A short circuit must unlatch a breaker pole at once, by a magnet that the fault current itself excites. The conductor is a bimetal 6.5 mm wide and 1.21 mm thick. Positions are (depth behind the front shoulder, height above the load end). Its underside is at height 56.6, and at 55.4 from depth 33.4 rearward, where it carries the magnet. The armature is a plate 15.4 mm wide between heights 60.3 and 61.5, ending at depth 36.5. From depth 15.5 to 18.9 it is waisted to 8.8 mm, and there the magnet must hold it so that it can rock about (15.5, 60.3). Its latch, at depth 31.5, has to drop at least 1 mm. The cavity is 17 mm wide, and a screw with its collar below reaches height 50.6. Pull-in is wanted near 380 A; demand is 600,000 a year.

The magnet needs no coil if soft steel surrounds the conductor on three sides and the armature closes the fourth. So the yoke is a channel, folded from 1.9 mm strip in a progressive die. The strip comes galvanised, which saves plating the finished piece.

The legs stand 9.1 mm apart and leave 1.3 mm beside the bimetal, so no current passes into them there. The floor lies at height 55.4: it touches the bimetal's lowered rear part and stays 1.2 mm clear of most of the rest, which can bend freely.

At the front each leg rises into a post about 2 mm thick that fits the armature's 3.4 mm waist. A notch 1.63 mm high in the post's front edge takes the 1.21 mm plate, loosely enough to rock.

Behind the posts the legs are cut along a line that falls 6.8 degrees from the rocking point. At the latch, 16 mm away, this leaves 16 × tan 6.8° = 1.9 mm of air, enough for the 1 mm drop. The 380 A is an estimate still to be tested.

The part in build123d (millimetres):

```python
"""Yoke. A channel round the bimetal. The armature rocks in its hooks, over a wedge of air."""

from math import atan2, cos, degrees, radians, sin
from build123d import *

ROOM = 8.5
HEAVY = 1.9
MEDIUM = 1.21
LATCH_Z = 61.5
ROCKER_Y = 15.5
ARMATURE_END = 36.5
GAP_ANGLE = 6.8
BIMETAL_Z, BIMETAL_W, JOGGLE = 57.2, 6.5, 1.2
CUT = Mode.SUBTRACT


def polar(origin, length, angle):
    return origin[0] + length * cos(radians(angle)), origin[1] + length * sin(radians(angle))


def bearing(start, end):
    return degrees(atan2(end[1] - start[1], end[0] - start[0]))


YOKE_Z, YOKE_X, YOKE_END = BIMETAL_Z - JOGGLE - MEDIUM / 2 - HEAVY, BIMETAL_W / 2 + 1.3 + HEAVY, ARMATURE_END + 0.2
ROCKER_Z = LATCH_Z - MEDIUM


def rect(u0, u1, v0, v1):
    return [(u0, v0), (u1, v0), (u1, v1), (u0, v1)]


def outline(points, radius=0):
    """A polygon with rounded corners; a third number gives a corner its own radius."""
    with BuildSketch() as sketch:
        Polygon(*[p[:2] for p in points], align=None)
        for u, v, *own in points:
            if r := (own or [radius])[0]:
                fillet(sketch.vertices().sort_by_distance((u, v))[0], r)
    return sketch.face()


def straight(face, start, end, mode=Mode.ADD, plane=Plane.XY):
    extrude(plane.offset(start) * face, end - start, mode=mode)


def bent(points, t, r):
    """The section of a strip of thickness t, bent at inner radius r along its middle line."""
    ways = [bearing(a, b) for a, b in zip(points, points[1:])]
    left, right = [], []
    for point, before, after in zip(points, ways[:1] + ways, ways + ways[-1:]):
        turn = (after - before + 180) % 360 - 180
        for edge, side in (left, 1), (right, -1):
            corner = polar(point, side * t / 2 / cos(radians(turn / 2)), before + turn / 2 + 90)
            edge.append((*corner, turn and (r if turn * side > 0 else r + t)))
    return outline(right + left[::-1])


web, leg, front, top = YOKE_Z + HEAVY / 2, YOKE_X - HEAVY / 2, ROCKER_Y - 1.1, LATCH_Z + 2
near, far = (polar((ROCKER_Y, ROCKER_Z), run, -GAP_ANGLE) for run in (2.1, 25))
with BuildPart() as yoke:
    straight(bent([(top, -leg), (web, -leg), (web, leg), (top, leg)], HEAVY, 1.6), front, YOKE_END, plane=Plane.YZ)
    straight(outline(rect(front - 1, ROCKER_Y + 0.1, ROCKER_Z - 0.02, LATCH_Z + 0.4)), -ROOM, ROOM, CUT)
    straight(outline([(near[0], top), near, far, (far[0], top)]), -ROOM, ROOM, CUT)

result = yoke.part
```
